Under each small joint's cover, a plate holds the cables above the drive board while the joint twists them. Four go in an arm, so 400 a year. The pull is a few newtons; the space is dry.

Coordinates are from the joint's axis. Three M3 posts stand on a 65 mm circle at 60°, 180° and 300°, 15 mm above the board. A rubber grommet for a 14 mm hole goes in the centre. A push-in cable tie for a 5 mm hole goes at (-16.2, 4.6). An edge clip grips a straight end 7 mm wide, at 0° and 29 mm out. All three want 1.5 mm sheet.

Live 48 V plugs rise 16.5 mm from the board, into the plate's level: 10.2 x 5.2 at (-17.5, -7.4) and (16.7, -6.7), and 12 x 5.4 at (-2, 18.9), long sides along x. They must pull out with the plate in place.

The plugs stand taller than the posts, so a full disc would hit them. I draw a spider: a 24 mm hub with three arms 6 mm wide to the posts, which leaves the plugs in the open sectors.

Acetal sheet of 1.5 mm suits all three clips and does not conduct beside 48 V plugs. It is flat, so laser cutting makes it in one step.

The hub keeps a 5 mm ring round the grommet's hole. The tie's hole has a 12 mm round pad that merges with hub and arm. A fourth arm, 7 mm wide, ends square at 29 mm for the edge clip; it passes the nearest plug by 0.6 mm. The hub is closer still, 0.3 mm from that plug's inner corner. The posts' holes are 3.4 mm, which lets the plate shift 0.2 mm, so press it away from that plug while its screws are tightened.

The model, in build123d:

```python
"""Cable plate small."""

import math
from dataclasses import dataclass, replace
from build123d import *

CLEAR = {2: 2.4, 2.5: 2.9, 3: 3.4, 4: 4.5, 5: 5.5, 6: 6.6, 8: 9}
EFFICIENCY = 0.7  # of a strain wave gear
ADAPTER_T = 5
END_PLATE_T = 7
RETAIN = 0.03
POST_SEAT_T = 2.5
CODE_W = 4  # the encoder rings' tracks; each is level with the middle of its head
READER = (8, 16, 8)  # read head: radial, across, high
READER_GAP = 0.4
BOARD_T, CABLE_PLATE_T = 1.6, 1.5
POSTS_AT = 60
BRIDGE_GAP = 2.2
ABREAST = 2.5
GUIDE_D = 14
TIE_D = 5
TIE_H = 7.5
TIE_LEAD = 12
EDGE_ARM_W, EDGE_ARM_SHORT = 7, 3  # the cable plate's arm for the edge clip ends short of the harness


@dataclass(frozen=True)
class Drive:
    size: int  # strain wave gear
    ratio: int
    lasting: float  # the gear's limit for average torque
    peak: float
    speed: float
    gear_l: float
    ring_d: float  # crossed roller bearing, outside
    ring_pcd: float
    race_d: float  # between its rings, in front
    track_d: float  # of its rollers
    seam_d: float  # track of the seam's seal
    spline_d: float  # circular spline
    spline_w: float
    spline_pcd: float
    spline_pilot: float  # its spigot in the inner roller ring
    flex_d: float
    m: float  # both rings of screws
    n: int
    ring_screw: float
    spline_screw: float
    motor_d: float
    stack: float
    coil: float  # height of the end windings
    gap_d: float
    rotor_bore: float
    motor_nm: float
    kt: float  # N m an ampere, rms
    lead_d: float
    bearing: tuple  # number, bore, outside
    neck_d: float
    seal_d: float
    nose_d: float
    nose_seal_d: float
    shaft_bore: float
    tube_d: float
    tube_bore: float
    tube_seat: float  # of the output encoder's ring
    tube_bearing: tuple  # number, bore, outside, width
    rear_d: float  # the housing's bore behind the motor
    end_pcd: float
    post_pcd: float
    posts: tuple  # standoffs under carrier, board and cable plate
    brake_d: float
    brake_l: float
    brake_nm: float
    code_d: float
    board: str
    grams: tuple  # gear, motor, brake

    rated = property(lambda s: min(s.lasting, math.floor(s.motor_nm * (s.ratio + 1) * EFFICIENCY)))
    seat = property(lambda s: s.gear_l + ADAPTER_T)
    stack_z = property(lambda s: s.seat + 1.5 + s.coil)
    back = property(lambda s: s.stack_z + s.stack + s.coil + 3)
    brake_z = property(lambda s: s.back + END_PLATE_T)
    carrier_z = property(lambda s: s.brake_z + s.posts[0])
    board_z = property(lambda s: s.carrier_z + POST_SEAT_T + s.posts[1])
    guide_z = property(lambda s: s.board_z + BOARD_T + s.posts[2])
    carrier_t = property(lambda s: s.tube_bearing[3])
    carrier_top = property(lambda s: s.carrier_z + s.carrier_t)
    shaft_end = property(lambda s: s.carrier_z - (READER[2] - CODE_W) / 2)
    tube_end = property(lambda s: s.carrier_top + (READER[2] + CODE_W) / 2)
    bridge_h = property(lambda s: s.board_z - BRIDGE_GAP - s.carrier_top)
    bearing_seat = property(lambda s: s.bearing[2] + RETAIN)
    journal = property(lambda s: s.bearing[1] + (0.015 if s.size == 25 else 0.01))  # m5 and k5
    cam_d = property(lambda s: s.bearing[1] + 2)  # the wave generator's own step; its flat stays above the journal
    tube_foot = property(lambda s: s.tube_d + 1)
    tube_head = property(lambda s: s.tube_d + 7)
    harness_z = property(lambda s: s.guide_z + CABLE_PLATE_T + TIE_H)
    edge_r = property(lambda s: s.board_d / 2 - 4.5)  # where the harness comes up past the board
    tail_d = property(lambda s: s.bearing[1] - 0.5)
    code_bore = property(lambda s: s.bearing[1] - 2.5)
    plate_d = property(lambda s: s.rear_d - 1)
    board_d = property(lambda s: s.post_pcd + 8)
    brake_pcd = property(lambda s: s.brake_d - 7)
    coil_r = property(lambda s: (s.motor_d + s.gap_d) / 4)
    reader_r = property(lambda s: s.code_d / 2 + READER_GAP + READER[0] / 2)


SIZE25 = Drive(size=25, ratio=100, lasting=140, peak=200, speed=180, gear_l=34, ring_d=110, ring_pcd=102, race_d=90, track_d=90, seam_d=100,
               spline_d=85, spline_w=10, spline_pcd=77, spline_pilot=67, flex_d=63.5, m=4, n=12, ring_screw=35, spline_screw=25,
               motor_d=85, stack=23, coil=5.5, gap_d=63, rotor_bore=51, motor_nm=2.3, kt=0.135, lead_d=2.2,
               bearing=(6806, 30, 42), neck_d=35, seal_d=42, nose_d=28, nose_seal_d=35, shaft_bore=24,
               tube_d=22, tube_bore=16, tube_seat=20, tube_bearing=(6804, 20, 32, 7),
               rear_d=102, end_pcd=93, post_pcd=91, posts=(30, 20, 20), brake_d=82, brake_l=20, brake_nm=2.6, code_d=46,
               board="large", grams=(1310, 550, 440))
SIZE20 = Drive(size=20, ratio=100, lasting=64, peak=107, speed=180, gear_l=29, ring_d=82, ring_pcd=76, race_d=68.5, track_d=63, seam_d=74,
               spline_d=70, spline_w=7.5, spline_pcd=62, spline_pilot=54, flex_d=51, m=3, n=12, ring_screw=30, spline_screw=20,
               motor_d=60, stack=20, coil=4.5, gap_d=43, rotor_bore=33, motor_nm=0.9, kt=0.13, lead_d=1.6,
               bearing=(6805, 25, 37), neck_d=30, seal_d=37, nose_d=22, nose_seal_d=28, shaft_bore=19,
               tube_d=18, tube_bore=14, tube_seat=17, tube_bearing=(6803, 17, 26, 5),
               rear_d=73, end_pcd=66, post_pcd=65, posts=(24, 14, 15), brake_d=57, brake_l=15, brake_nm=1.2, code_d=36,
               board="small", grams=(720, 315, 190))
SIZE17 = replace(SIZE20, size=17, ratio=80, lasting=27, peak=43, speed=360, gear_l=26.5, ring_d=80, ring_pcd=74, race_d=64, track_d=64, seam_d=70,
                 spline_d=60, spline_w=6.5, spline_pcd=54, spline_pilot=48, flex_d=43, n=8,
                 motor_d=50, stack=14, coil=4, gap_d=35, rotor_bore=26, motor_nm=0.42, kt=0.08, lead_d=1.4,
                 bearing=(6804, 20, 32), neck_d=25, seal_d=32, nose_d=18, nose_seal_d=24, shaft_bore=16,
                 tube_d=15, tube_bore=12, tube_seat=14, tube_bearing=(6802, 15, 24, 5),
                 brake_nm=0.5, grams=(560, 162, 190))
DRIVE_PLUGS = {"centre power": ("Power", 19, 203, 0), "edge power": ("Power", 18, 338, 0), "centre bus": ("Signal", 18, 265, 0), "edge bus": ("Signal", 23, 320, 0),
               "motor": ("Motor", 19, 96, 0), "brake": ("Brake", 29, 128, 0), "motor head": ("Motor head", 30, 160, 90), "output head": ("Output head", 28, 265, 0)}


def polar(r, angle, z=0):
    return (r * math.cos(math.radians(angle)), r * math.sin(math.radians(angle)), z)


def cable_eye(s):
    return 18 if s is SIZE25 else 12


def board_scale(s):
    return s.board_d / SIZE17.board_d


def plug_place(entry, scale=1):
    """On the board's top; a lying plug's lead leaves toward +y."""
    _, r, angle, own = entry
    return Pos(*polar(r * scale, angle, BOARD_T)) * Rot(0, 0, own)


def tie_spot(s):
    """Where the slack under the cap ends, just before the plugs."""
    x, y, _ = plug_place(DRIVE_PLUGS["centre power"], board_scale(s)).position
    return x + ABREAST / 2, y + TIE_LEAD


s = SIZE17

with BuildPart() as plate:
    with BuildSketch():
        Circle(cable_eye(s) / 2 + 6)
        with PolarLocations(s.post_pcd / 4, 3, POSTS_AT):
            SlotCenterToCenter(s.post_pcd / 2, 6)
        Rectangle(s.edge_r - EDGE_ARM_SHORT, EDGE_ARM_W, align=(Align.MIN, Align.CENTER))
        with Locations(tie_spot(s)):
            Circle(TIE_D / 2 + 3.5)
            Circle(TIE_D / 2, mode=Mode.SUBTRACT)
        Circle(GUIDE_D / 2, mode=Mode.SUBTRACT)
        with PolarLocations(s.post_pcd / 2, 3, POSTS_AT):
            Circle(CLEAR[3] / 2, mode=Mode.SUBTRACT)
    extrude(amount=CABLE_PLATE_T)

result = plate.part
```
